A pool cleaner collects dirt in two lift-out baskets. Datum: robot centre on the floor; x toward this basket's end, y across, z up; mm.

- Inlet: chassis opening 19 × 220 at x 84, z 14 to 30; the basket stands on its rim at z 30.
- Room: x over 54 inside; chassis wall through (95, 17), (96, 76), (120, 103), (141, 110), (142, 188); y ±145.
- Non-return flap: silicone, 19.6 × 220 × 1, three 4.7 mm holes 90 apart near one long edge; held by 2.9 × 9.5 tapping screws with M3 washers.
- Closure: sits on the rim at z 186. Its barbs, 10 wide, catch at x 120 in both end walls, z 178.5.
- Wire handle: 4 mm, pivots in both end walls at x 97, z 179.5.
- Hold 1.5 litres or more and 15 N of wet sand. Stop grains over 0.2 mm. Pass 100 litres a minute toward x 0.
- Dirt must stay when the pump stops.
- 40,000 yearly.

Sand needs a place to settle where the inflow doesn't stir it. So the inlet continues as a riser to z 130, with the flap on its mouth, and dirt collects round it. Below that mouth there are 0.9 litre; 15 N of wet sand takes 0.75. The whole basket holds about 2.1 litres.

The riser narrows to 12.5 mm inside. At 100 l/min the water rises at 0.6 m/s and carries sand with it.

The outer wall follows the chassis step by step, to use the room. Twelve windows of 39 × 61 mm face the pump, and two more open each end. Fine polyester cloth lies in the mould, and the 2 mm PP frame is moulded over its edges, so there is no seam to leak or glue to fail.

All walls have draft for the mould, which also lets the basket lift out freely. The eyes for the wire handle, 5.2 mm wide, let a few larger grains past. So do the windows for the closure's barbs, which leave 1 mm open on each side of a barb. As drawn, the basket therefore misses the 0.2 mm limit, and both must change. Each end of the wire needs a silicone sleeve, 4 mm inside and 5.2 mm outside, that fills its eye. The barbs reach less than 1 mm into the wall, so their windows can become pockets 1.2 mm deep, closed by the outer 0.8 mm of the wall; each takes a lifter in the mould's core.

The model, in FreeCAD:

```python
"""Basket."""

import math
import FreeCAD as App
import Part
from FreeCAD import Vector

BOTH = (1, -1)
DRAFT = 1.0
LEAST = 0.5  # draft of the riser
SMALL_BOSS_D = 6.2
SMALL_PILOT_D = 2.2
INLET_X, INLET_W, INLET_L = 84, 19, 220
FLAP_COLLAR = 4.6
INLET_GRIP = 0.8
BASKET_WALL = 2
BASKET_Z, BASKET_TOP = 30, 186
BASKET_X0, BASKET_Y = 58, 143.5
BASKET_LINE = [(93.5, BASKET_Z), (94.3, 77), (118.5, 106.5), (137.5, 114.5), (138.8, BASKET_TOP)]
RISER_TOP = 130  # the inlet rises this high in the basket, and the dirt settles round it
CLASP_X, CLASP_W, CLASP_Z = 120, 10, BASKET_TOP - 7.5  # where the closure's barbs catch
BAIL_EYE = 5.2
BAIL_X = 97
BAIL_Z = 179.5
BAIL_Y = 149
BAIL_R = 4
PANES, PANE_PITCH, MESH_T = 6, 44, 0.3
SIDE_MESH, SIDE_MESH_Z = (PANES * PANE_PITCH + 4, 140), 108
END_MESH, END_MESH_AT = (70, 52), (97, 145)
FLAP_SCREW_X, FLAP_SCREW_YS = 79, (-90, 0, 90)
X, Y, Z = Vector(1, 0, 0), Vector(0, 1, 0), Vector(0, 0, 1)


def tan(degrees):
    return math.tan(math.radians(degrees))


def pin(at, d, length, draft=0.0, way=Z):
    """A boss or hole of diameter d at its foot, which narrows by the draft."""
    if draft:
        return Part.makeCone(d / 2, d / 2 - length * tan(draft), length, Vector(*at), way)
    return Part.makeCylinder(d / 2, length, Vector(*at), way)


def polygon(points):
    return Part.makePolygon(points + points[:1])


def rectangle(width, depth, r=0.0, z=0.0):
    """A centred rectangle at height z, with corners of radius r."""
    x, y = width / 2 - r, depth / 2 - r
    corners = [Vector(x, y, z), Vector(-x, y, z), Vector(-x, -y, z), Vector(x, -y, z)]
    if not r:
        return polygon(corners)
    arcs = [Part.makeCircle(r, p, Z, 90 * k, 90 * k + 90) for k, p in enumerate(corners)]
    edges = []
    for arc, following in zip(arcs, arcs[1:] + arcs[:1]):
        edges += [arc, Part.makeLine(arc.Vertexes[-1].Point, following.Vertexes[0].Point)]
    return Part.Wire(edges)


def pad(at, width, depth, length, draft=0.0, r=0.0, way=Z, across=X):
    """A rib, block or pocket, width along 'across', which narrows from its foot by the draft."""
    foot = rectangle(width, depth, r)
    if draft:
        by = length * tan(draft)
        tip = rectangle(width - 2 * by, depth - 2 * by, max(r - by, 0), length)
        solid = Part.makeLoft([foot, tip], True, True)
    else:
        solid = Part.Face(foot).extrude(Z * length)
    place = App.Placement(Vector(*at), App.Rotation(across, way.cross(across), way, "ZXY"))
    return solid.transformed(place.toMatrix())


def prism(points, y0, y1, inset=0.0):
    """An outline in x and z, with every side moved inward, drawn out from y0 to y1."""
    face = Part.Face(polygon([Vector(x, y0, z) for x, z in points]))
    if inset:
        face = face.makeOffset2D(-inset, 2)
    return face.extrude(Y * (y1 - y0))


def basket_body(inset, rise=0.0):
    lean, (x, z) = tan(DRAFT), BASKET_LINE[-1]
    top, foot = z + rise, BASKET_Y - (BASKET_TOP - BASKET_Z) * lean
    side = prism([(BASKET_X0, BASKET_Z), *BASKET_LINE[:-1], (x + rise * lean, top), (BASKET_X0 - (top - BASKET_Z) * lean, top)], -160, 160, inset)
    ends = [(foot - inset - lean, BASKET_Z - 1), (BASKET_Y - inset + (rise + 1) * lean, top + 1)]
    outline = polygon([Vector(0, y, z) for y, z in ends + [(-y, z) for y, z in ends[::-1]]])
    return side.common(Part.Face(outline).extrude(X * 160))


SIDE_MESH_PLACE = (App.Placement(Vector(BASKET_X0 - (SIDE_MESH_Z - BASKET_Z) * tan(DRAFT), 0, SIDE_MESH_Z),
                                 App.Rotation(Y, -DRAFT) * App.Rotation(Y, Z, X, "ZXY"))
                   * App.Placement(Vector(0, 0, BASKET_WALL - MESH_T), App.Rotation()))
END_MESH_PLACES = [App.Placement(Vector(END_MESH_AT[0], s * (BASKET_Y - BASKET_WALL - (BASKET_TOP - END_MESH_AT[1]) * tan(DRAFT)), END_MESH_AT[1]),
                                 App.Rotation(X, -s * (90 + DRAFT)))
                   for s in BOTH]
PANE_YS = [(k - (PANES - 1) / 2) * PANE_PITCH for k in range(PANES)]


def make_side_mesh():
    return pad((0, 0, 0), *SIDE_MESH, MESH_T, r=3)


def make_end_mesh():
    return pad((0, 0, 0), *END_MESH, MESH_T, r=3)


def side_windows(depth=9):
    return [pad((BASKET_X0 + 3, y, SIDE_MESH_Z + s * SIDE_MESH[1] / 4.2), PANE_PITCH - 5, SIDE_MESH[1] / 2 - 9, depth, r=3, way=X * -1, across=Y)
            for y in PANE_YS for s in BOTH]


def end_windows(s, depth=7):
    """Two for the mesh, one for the closure's barb, and the bail's eye."""
    panes = [pad((END_MESH_AT[0] + i * 16.5, s * (BASKET_Y - 5), END_MESH_AT[1]), 28, END_MESH[1] - 9, depth, r=3, way=Y * s) for i in BOTH]
    return panes + [pad((CLASP_X, s * (BASKET_Y - 4), CLASP_Z - 1.7), CLASP_W + 2, 3.4, depth, way=Y * s),
                    pin((BAIL_X, s * (BASKET_Y - 4), BAIL_Z), BAIL_EYE, depth, way=Y * s)]


def riser(inset, foot):
    """The inlet's riser, from the height 'foot' up."""
    taper = 2 * (foot - BASKET_Z) * tan(LEAST) + 2 * inset
    return pad((INLET_X, 0, foot), INLET_W - 0.8 - taper, INLET_L - 0.8 - taper, RISER_TOP - foot, LEAST, max(2.5 - inset, 1.2))


basket = basket_body(0).cut(basket_body(BASKET_WALL, 10))
spigot = pad((INLET_X, 0, BASKET_Z), INLET_W - 0.8, INLET_L - 0.8, 5, 2, 2.5, Z * -1)
basket = basket.fuse([spigot, riser(0, BASKET_Z)]).removeSplitter()  # spigot in the inlet, and the riser
basket = basket.cut(riser(BASKET_WALL, BASKET_Z - 5))
for y in FLAP_SCREW_YS:  # bosses for the flap, in the riser's mouth
    basket = basket.fuse([pin((FLAP_SCREW_X, y, RISER_TOP), SMALL_BOSS_D - 0.2, 10, DRAFT, Z * -1),
                          pin((FLAP_SCREW_X, y, RISER_TOP), FLAP_COLLAR, INLET_GRIP)]).removeSplitter()
    basket = basket.cut(pin((FLAP_SCREW_X, y, RISER_TOP + INLET_GRIP), SMALL_PILOT_D, 9.6, way=Z * -1))
basket = basket.fuse([pin((BAIL_X, s * (BASKET_Y - 1), BAIL_Z), BAIL_EYE + 4, BAIL_Y - BAIL_R - BASKET_Y + 0.7, 3, Y * s)
                      for s in BOTH]).removeSplitter()  # rims of the bail's eyes
# windows, and the mesh that the frame is moulded over
basket = basket.cut(side_windows() + end_windows(1) + end_windows(-1))
basket = basket.cut([make_side_mesh().transformed(SIDE_MESH_PLACE.toMatrix())]
                    + [make_end_mesh().transformed(place.toMatrix()) for place in END_MESH_PLACES])

result = basket.removeSplitter()
Part.show(result)
```
